Plates with 384 wells are filled in four goes by a 96-channel head, so the plate must shift 2.25 mm each way from its middle. This part stays on the deck while the plate holder slides on top of it.

Measure from the middle of the place, x along the shift.

- Deck: flat, with two pins at x ±37, 4.9 mm in diameter and 6 mm high. The part lifts off by hand and must fit either way round.
- Plate holder: 104 x 144 mm, flat underneath. Two shoulder screws hang from it at x ±22. Their shoulders are 3.98 mm in diameter and 4 mm long, their heads 7 mm wide and 3 mm high.
- Click: the holder has three dimples in a row along x at y 25, the middle one at x 0, at 2.25 mm pitch, for a bought press-in ball plunger, 4 mm in diameter and 5 mm long.

Pressing on tips puts 850 N straight down through the stack. It is wiped with 70% ethanol. Two per instrument, 600 a year.

The base must sit still on two pins and let the holder move 2.25 mm each way. It is milled from 6061-T6 and hard anodised, since the holder slides on it.

Two slots, 4.05 mm wide with 4.5 mm between end centres, guide the screws' shoulders, and their ends stop the shift. Under each slot a recess 8 mm wide leaves a 3.9 mm ledge. The 4 mm shoulder therefore keeps 0.1 mm of play and the holder runs free.

The plate is 8 mm thick: shoulder and head take 7 mm, so the heads stay 1 mm off the deck.

The pin holes are 5.1 mm wide and 6.5 mm deep, clear of the pins' tops, and symmetrical about the middle so that it fits both ways. A 3.99 mm hole grips the plunger. It is masked during anodising, since a coat 0.05 mm thick would narrow it by 0.05 mm; all other sizes hold after anodising.

At 92 x 120 mm the base stays under the holder in every position. It spreads the load to 850 / 11,040 = 0.08 MPa.

The model, in FreeCAD:

```python
"""Holder base."""

import FreeCAD as App
import Part
from FreeCAD import Vector

PIN_X = 37
DOWEL_TIGHT = 3.99
HOLDER_BASE_T = 8
INDEX = 2.25
HOLDER_GUIDES = [(-22, 0), (22, 0)]
DETENT = (0, 25)


def slots(points, w, travel, z0, z1):
    a, r = travel / 2, w / 2
    solids = []
    for x, y in points:
        edges = [
            Part.LineSegment(Vector(x - a, y - r, z0), Vector(x + a, y - r, z0)),
            Part.Arc(Vector(x + a, y - r, z0), Vector(x + a + r, y, z0), Vector(x + a, y + r, z0)),
            Part.LineSegment(Vector(x + a, y + r, z0), Vector(x - a, y + r, z0)),
            Part.Arc(Vector(x - a, y + r, z0), Vector(x - a - r, y, z0), Vector(x - a, y - r, z0)),
        ]
        face = Part.Face(Part.Wire([e.toShape() for e in edges]))
        solids.append(face.extrude(Vector(0, 0, z1 - z0)))
    return solids


def pad(x0, x1, y0, y1, r, height):
    box = Part.makeBox(x1 - x0, y1 - y0, height, Vector(x0, y0, 0))
    corners = [e for e in box.Edges if e.BoundBox.ZLength > height / 2]
    return box.makeFillet(r, corners)


t = HOLDER_BASE_T
p = pad(-46, 46, -60, 60, 6, t)
cuts = [Part.makeCylinder(5.1 / 2, 6.5, Vector(x, 0, 0)) for x in (-PIN_X, PIN_X)]
cuts += slots(HOLDER_GUIDES, 4.05, 2 * INDEX, 0, t)
cuts += slots(HOLDER_GUIDES, 8, 2 * INDEX, 0, t - 3.9)
cuts.append(Part.makeCylinder(DOWEL_TIGHT / 2, t, Vector(*DETENT, 0)))
for c in cuts:
    p = p.cut(c)

result = p.removeSplitter()
Part.show(result)
```
